We need the piece that holds up the fixed half of a lid hinge on a barn robot. Take the top face of the hull's cross bar as datum.

- The fixed knuckle is a stainless tube, 12 mm in diameter and 59 mm long. Its axis lies 13.5 mm above the bar, parallel to it.
- Two foam seals lie on the same bar. They leave a free lane of 9 mm on each side of the hinge axis.
- A 400 N gas strut acts near one side of the lid, so the worse hinge sees about 700 N, in any direction across its axis.
- The bar is painted steel and gets hosed down.

Two hinges per robot, 200 pieces a year.

The knuckle's underside is 13.5 − 6 = 7.5 mm above the bar, so the foot is a strip 7.5 mm high. It runs the knuckle's full 59 mm, which gives the longest weld.

Thickness is the real choice. At 6 mm the foot stays within the 12 mm knuckle and leaves 6 mm to the seal on each side for the weld fillets. The worst pull is 700 N along the lid, 13.5 mm above the lower weld: 9,450 N·mm on a section of 59 × 6² / 6 = 354 mm³, or 27 MPa. Mild steel S235 is ample for that and welds readily to the bar.

It is a plain rectangle, laser-cut from 6 mm plate without bends or holes, and is powder coated with the hull after welding.

The part in CadQuery (millimetres):

```python
"""Hinge foot. x runs along the hinge, z through the plate, and y is the height on the robot: the bar's top face lies at y = 764.5."""

import cadquery as cq

SEAT_Z = 764.5
HINGE_FOOT_T = 6
LID_HINGE_Z = 778
LID_KNUCKLE_D = 12
LID_KNUCKLE_L = 59

result = (
    cq.Workplane("XY", origin=(0, SEAT_Z, 0))
    .rect(LID_KNUCKLE_L, LID_HINGE_Z - LID_KNUCKLE_D / 2 - SEAT_Z, centered=(True, False))
    .extrude(HINGE_FOOT_T)
)
```
